The upper end of an ion pump's vacuum column needs closing round its inlet neck. Datum: the column's axis, with x across the pump and y to the back.

The column is 112 (x) by 144 mm (y) outside, of 3 mm wall, and the plate rests on its end. The neck has a turned spigot, 106 mm across, that passes through on the axis. Its shoulder, 108 mm across, sits on top. Both seams are welded from the vacuum side.

Bent face plates stand in front and behind. Their inner faces are at y = ±82, and their side returns lie between x = ±57 and ±59 and reach in to y = ±69. Side housings begin at x = ±60. An earth boss 22 mm across is welded on top at x = -42, y = 67.

The plate bears 1 bar and a hanging pump of about 33 kg, and sees 300 °C in a bake. 300 a year.

The plate seals the column, carries the pump's weight into the neck and fills the top of the casing. It is 304L, laser cut flat, so the odd outline costs nothing extra.

The hole is 106.2 mm, which gives the spigot 0.1 mm all round for welding. It just reaches the column's inner faces at x = ±53, so the neck is as wide as the column allows.

The plate is 4 mm thick. The largest unsupported areas are the corners between hole and column, about 34 mm across, where 1 bar gives roughly 0.5 × 0.1 × (34 / 4)² = 4 MPa. Pressure does not set the thickness.

The outline is 118 mm wide between the returns of the face plates. Beyond y = ±68.5 it narrows to 113 mm and runs on to y = ±81.5. That leaves 0.5 mm to the bent sheets on every side and gives the earth boss a full seat.

The part in CadQuery (millimetres):

```python
"""Top plate."""

import cadquery as cq

COLUMN_W, COLUMN_D = 118, 168
SHEET = 2
PLAY = 0.2
GAP = 0.5  # between bent or welded pieces
FACE_RETURN = 15
PLATE_T = 4
NECK_SPIGOT = 106

tongue = (
    cq.Workplane("XY")
    .rect(COLUMN_W - 2 * (SHEET + GAP), COLUMN_D - 2 * (SHEET + GAP))
    .extrude(PLATE_T)
    .edges("|Z")
    .fillet(SHEET)
)

result = (
    cq.Workplane("XY")
    .rect(COLUMN_W, COLUMN_D - 2 * (FACE_RETURN + GAP))
    .extrude(PLATE_T)
    .union(tongue)
    .faces(">Z")
    .workplane(origin=(0, 0, PLATE_T))
    .hole(NECK_SPIGOT + PLAY)
)
```
